A 9 kg battery drops upright into a drone's frame, and a guide at each end leads it onto its plug. 800 a year.

Measure x and y from the pack's middle, z from the upper frame plate's top. That plate runs from z -3 to 0 and the lower one from -46 to -43; their windows will be cut to suit. M3 threads wait in the upper plate at x 130.5, y ±28. Between the plates a frame tube begins at y 45.5.

The pack's body is 238 x 85 mm and 220 mm deep. Its head, 250 x 89 mm, has full size only at its four corners, which are 18 mm square. Its underside must come to rest at z 19, where the plug is home. Half a millimetre of play is right.

Each guide carries 44 N, and 132 N in a 3 g landing. Operators are in a hurry and wear gloves; grit and spray get in.

The pack must be steered along its depth, not just at the plate. So I wrap each end in a U-shaped channel that passes both plates, from z -65 to 19. Its legs reach 18 mm along the pack's sides, with 0.5 mm of play.

Glass-filled PA6 is stiff at a 2 mm wall, which also fits beside the frame tube. The mould opens along x, out of the U, so the side walls lean by 1° and there is no slide. The screw holes lie across that direction and are drilled afterwards.

The top flares outward by 3.5 mm at 30°, so a pack put down roughly finds its way. The end wall's upper rim is also the stop: the head's corners land on its 2 mm width, and 132 N presses there with less than 5 MPa.

Two lugs, 2.5 mm thick, lie on the upper plate and take the M3 screws.

The part in build123d (millimetres):

```python
"""Battery guide, for the pack's +x end; the other end takes the same piece, turned by half a turn.

Here x starts at the end wall's inner face, below the flare, which lies 119.5 mm from the pack's middle; y and z are the brief's.
"""

import math
from build123d import *

def tan(degrees):
    return math.tan(math.radians(degrees))


BOTH = (-1, 1)
CLEAR = {3: 3.4, 4: 4.5, 5: 5.5, 6: 6.6, 8: 9}  # ISO 273 clearance holes
DRAFT = 1
ARM_Z = 450
RAIL_H = 40
PLATE_T = 3
FLOOR_Z, DECK_Z = ARM_Z - RAIL_H / 2 - PLATE_T, ARM_Z + RAIL_H / 2 + PLATE_T
BATTERY_T = 85
GUIDE_H, GUIDE_WALL, GUIDE_LEG, GUIDE_PLAY, GUIDE_MOUTH, GUIDE_RAMP = 19, 2, 18, 0.5, 3.5, 30  # it stands so high over and under the plates
GUIDE_LUG_L, GUIDE_LUG_W, GUIDE_LUG_T, GUIDE_SCREW = 16, 14, 2.5, (11, 28)


def bore(d, places, depth=None):
    """Holes along Z of each place: right through, or that deep on each side of it."""
    with Locations(*places):
        Cylinder(d / 2, 2 * (depth or 500), mode=Mode.SUBTRACT)


GUIDE_FOOT = FLOOR_Z - GUIDE_H - DECK_Z
GUIDE_HOLES = [(GUIDE_SCREW[0], s * GUIDE_SCREW[1]) for s in BOTH]


def guide_body(wall, past=0):
    """The bay's end as a solid, grown by a wall: straight through both plates, with a flared mouth. Its sides lean by the draft."""
    knee, top = GUIDE_H - GUIDE_MOUTH / tan(GUIDE_RAMP), GUIDE_H + past
    with BuildPart() as body:
        for z in (GUIDE_FOOT - past, knee, top):
            grown = wall + max(0, z - knee) * tan(GUIDE_RAMP)
            half, leg = BATTERY_T / 2 + GUIDE_PLAY + grown, GUIDE_LEG + past
            with BuildSketch(Plane.XY.offset(z)) as plan:
                Polygon(*[(x, s * (half - (x - grown) * tan(DRAFT))) for s in BOTH for x in (-leg, grown)[::-s]], align=None)
                fillet(plan.vertices().group_by(Axis.X)[-1], wall + 1)
        loft(ruled=True)
    return body.part


def drafted_slab(low, high, width, start, end):
    """It lies along X and narrows toward its end."""
    with BuildPart() as slab:
        with BuildSketch(Plane.YZ.offset(start)):
            with Locations((0, (low + high) / 2)):
                Rectangle(width, high - low)
        extrude(amount=end - start, taper=DRAFT / 2)
    return slab.part


def guide_height():
    """The rim is at its height where the pack's head lies on it."""
    return drafted_slab(GUIDE_FOOT, GUIDE_H + (GUIDE_LEG + GUIDE_MOUTH) * tan(DRAFT / 2), 2 * BATTERY_T, -GUIDE_LEG, GUIDE_LUG_L)


def guide_moulding():
    with BuildPart() as guide:
        add(guide_body(GUIDE_WALL, 1))
        add(guide_height(), mode=Mode.INTERSECT)
        with Locations(*((0, y) for _, y in GUIDE_HOLES)):
            add(drafted_slab(0, GUIDE_LUG_T + 0.1, GUIDE_LUG_W, GUIDE_WALL - 0.2, GUIDE_LUG_L))
        add(guide_body(0, 2), mode=Mode.SUBTRACT)
    return guide.part


with BuildPart() as guide:
    add(guide_moulding())
    bore(CLEAR[3], GUIDE_HOLES)

result = guide.part
```
